We need the cross member that joins the two long beams of a floor track for a travelling gantry. Heights are from the floor.

- The beams are 200 × 300 mm hollow sections with 16 mm outer corner radii. They stand from 25 to 325 mm, with 840 mm between their inner faces.
- A cable trough lies across the member, its underside at 145 mm.
- Leads up to 22 mm thick lie on the floor below, so keep everything above 30 mm.
- Two bearing blocks can stand close to one member. Each presses 19 kN on a beam, 30 mm outside the beam's middle, and tries to roll it outward.

The track stays in a workshop at 5 to 45 °C. We need 560 a year.

The member holds the gauge and stops the beams from rolling. Two blocks give 2 × 19 kN × 30 mm = 1.1 kN m at its end.

I take cold-formed S355 square tube, 100 × 100 × 5 mm, sawn square to 840 mm and welded between the beams. With a section modulus of about 54 cm³ the stress is 21 N/mm², so stiffness and weld length count for more than strength. A closed tube also resists twist when one beam is loaded ahead of the other.

With its top at 145 mm, the tube's underside is at 45 mm. That clears the leads, and it stays on the flat of the beam, whose rounded corner ends at 41 mm. A 110 mm tube would run onto that corner.

There are no holes or end plates: the saw cut is the whole piece.

The model, in FreeCAD:

```python
"""Track tie. z runs along the tube from one sawn end to the other; its middle line, x = y = 0, lies 95 mm above the floor."""

import FreeCAD as App
import Part
from FreeCAD import Vector

TRACK_X = 520
TRACK_BEAM = (200, 300, 8)
TRACK_TIE = (100, 100, 5)


def rounded_rectangle(w, h, r):
    x, y = w / 2, h / 2
    cx, cy = x - r, y - r
    up = Vector(0, 0, 1)
    return Part.Face(Part.Wire([
        Part.makeCircle(r, Vector(cx, cy, 0), up, 0, 90),
        Part.makeLine(Vector(cx, y, 0), Vector(-cx, y, 0)),
        Part.makeCircle(r, Vector(-cx, cy, 0), up, 90, 180),
        Part.makeLine(Vector(-x, cy, 0), Vector(-x, -cy, 0)),
        Part.makeCircle(r, Vector(-cx, -cy, 0), up, 180, 270),
        Part.makeLine(Vector(-cx, -y, 0), Vector(cx, -y, 0)),
        Part.makeCircle(r, Vector(cx, -cy, 0), up, 270, 360),
        Part.makeLine(Vector(x, -cy, 0), Vector(x, cy, 0)),
    ]))


def tube_section(w, h, wall):
    """Cold-formed hollow section to EN 10219."""
    outline = rounded_rectangle(w, h, 2 * wall)
    return outline.cut(rounded_rectangle(w - 2 * wall, h - 2 * wall, wall)).Faces[0]


TIE_LENGTH = 2 * TRACK_X - TRACK_BEAM[0]
section = TRACK_TIE
length = TIE_LENGTH

tube = tube_section(*section).extrude(Vector(0, 0, length))

result = tube
Part.show(result)
```
